The rotor of a small outrunner is a steel ring with magnets inside. This part closes one end of the ring and joins it to the shaft. Heights in mm from the motor's mounting face, toward the propeller:

- Shaft 0.99 diameter, to be driven without slip at 2.5 mN m.
- The bearing ends at 6.9. Its inner ring, 1.7 outside, takes 0.4 N of thrust from this part. The fixed tube round it, 3.8 diameter, also ends at 6.9 and must not be touched.
- Coils reach 6.53, within 7.0 diameter. The fixed iron core that they are wound on, 8.0 diameter, reaches 5.95 and must not be touched.
- Steel ring: bore 9.7, outside 10.5, ending at 7.8; glued.
- Twelve magnets, evenly spaced, from 3.1 to 6.4, 1.93 wide at their outer radius of 4.835.
- The propeller's 3.0 diameter boss rests at 8.9.
- Cooling air must get through.

Needed: 200,000 a year, running at up to 55,500 rpm.

At this speed the cap must be light and true, and it must not short the magnets' field. Aluminium 6061-T6 suits. Spigot, recess and shaft hole are turned in one chucking so that they share an axis.

- The hole is 0.975 mm, a 0.015 mm press on the shaft.
- A nose, 1.6 mm across, stands 0.2 mm proud of the underside. It meets only the inner ring, and holds the cap clear of tube and coils.
- The spigot is 9.67 mm, which leaves 0.03 mm for glue in the steel ring. A 10.5 mm flange stops the ring at 7.8.
- The spigot's edge is milled into a comb of twelve slots, 2.0 mm wide and 0.5 deep. Each magnet drops into one, so the cap itself sets their spacing and height.
- Six 2 mm vents go through the web, with 1.1 mm of metal between them.
- The propeller's seat is a raised face, 2.6 mm across.

The part in build123d (millimetres):

```python
"""Bell cap."""

from build123d import *

TUBE_TOP = 6.9
BEARING_BORE = 1
SHAFT_D = BEARING_BORE - 0.01  # ground smooth from end to end; it slides through both bearings
BELL_D = 10.5
FLUX_ID = 9.7
FLUX_TO = 7.8
MAGNETS = 12
MAGNET_Z = 3.1
MAGNET_H = 3.3
COMB_ID, COMB_SLOT, COMB_H = 8.6, 2, 0.5  # the cap's rim is a comb: each magnet stands in a slot of it
COMB_FLOOR = MAGNET_Z + MAGNET_H
COMB_END = COMB_FLOOR - COMB_H
NOSE_D, CAP_UNDER, CAP_TOP, SEAT_D, BELL_TOP, LEAD_IN = 1.6, 7.1, 8.6, 2.6, 8.9, 0.1
VENTS, VENT_D, VENT_PCD = 6, 2, 6.2
SHAFT_TO = 12.9
PRESS, BOND = 0.015, 0.03  # interference of a press fit, play of a bonded seat; both on the diameter
HANGING = (Align.CENTER, Align.CENTER, Align.MAX)


def turned(points):
    """A body of revolution about z from its half section [(r, z), ...]."""
    with BuildPart() as body:
        with BuildSketch(Plane.XZ):
            Polygon(*points, align=None)
        revolve(axis=Axis.Z)
    return body.part


def bell_cap_section():
    """The outside, from the comb's end to the propeller's seat."""
    spigot, r = (FLUX_ID - BOND) / 2, BELL_D / 2
    return [(spigot - 0.1, COMB_END), (spigot, COMB_END + 0.15), (spigot, FLUX_TO), (r, FLUX_TO),
            (r, CAP_TOP - 0.2), (r - 0.2, CAP_TOP), (SEAT_D / 2 + 0.3, CAP_TOP), (SEAT_D / 2, BELL_TOP)]


hole, nose, comb = (SHAFT_D - PRESS) / 2, NOSE_D / 2, COMB_ID / 2
with BuildPart() as cap:
    add(turned([(hole, TUBE_TOP + LEAD_IN), (hole + LEAD_IN, TUBE_TOP), (nose, TUBE_TOP), (nose, CAP_UNDER), (comb, CAP_UNDER), (comb, COMB_END),
                *bell_cap_section(), (hole, BELL_TOP)]))
    with Locations((0, 0, COMB_FLOOR)), PolarLocations(comb, MAGNETS):
        Box(2, COMB_SLOT, 2 * COMB_H, align=HANGING, mode=Mode.SUBTRACT)
    with PolarLocations(VENT_PCD / 2, VENTS):
        Cylinder(VENT_D / 2, 2 * SHAFT_TO, mode=Mode.SUBTRACT)

result = cap.part
```
